- Fixes a 0.05 mm spring-steel leaf, which carries a read-write head, to the tip of an aluminium arm.
- Datum: the axis of the arm's 2.0 mm hole.
- The arm tip is 4 mm wide and 0.75 mm thick, and a second leaf may be fixed from its other side through the same hole. The two outermost arms are 0.55 mm thick and take one leaf each.
- The leaf is 3.8 mm wide, has a 2.0 mm hole on the axis, and is welded on. Its springing part begins 2.7 mm from the axis and must stay free.
- The disk's face is 0.525 mm from the arm's face, and leaf and head need 0.36 mm of that.
- The head's 22 mN acts 9.5 mm out; shocks reach 350 g.
- No glue or loose particles near the disks.
- 12,000,000 a year.

With 0.17 mm to spare over the disk, a screw or rivet head is out. A thin plate with a hollow boss can be expanded in the hole by driving a ball through it, which adds no height.

I stamp it from 304 stainless, 0.15 mm thick. It is ductile enough to swage and welds to the spring leaf.

The boss is 1.98 mm outside and 1.83 mm inside, which leaves a wall of about 0.08 mm that yields easily. It slips into the 2.0 mm hole with 0.02 mm to spare, led in by a 0.03 mm chamfer, and the ball alone tightens it. A square-edged boss 0.03 mm bigger than the hole would hold by itself, but pressing it in would shave the arm and leave particles near the disks. Shims between the arms hold the plates home until the ball has passed. At 0.3 mm long, two bosses take 0.6 mm of the 0.75 mm arm and don't meet.

The plate is 4.6 × 4 mm with 0.4 mm corners. It backs the leaf over its full width and ends 2.3 mm from the axis, 0.4 mm short of the springing part.

The model, in CadQuery:

```python
"""Swage plate."""

import cadquery as cq

SWAGE_T = 0.15
SWAGE_D = 2

plate = (
    cq.Workplane("XY")
    .box(4.6, 4, SWAGE_T, centered=(True, True, False))
    .edges("|Z")
    .fillet(0.4)
    .faces(">Z")
    .workplane(origin=(0, 0, 0))
    .circle((SWAGE_D - 0.02) / 2)  # slips into the arm's hole; the ball tightens it
    .extrude(0.3)
    .faces(">Z")
    .edges()
    .chamfer(0.03)
    .faces(">Z")
    .workplane(origin=(0, 0, 0))
    .hole(SWAGE_D - 0.02 - SWAGE_T)
)

result = plate
```
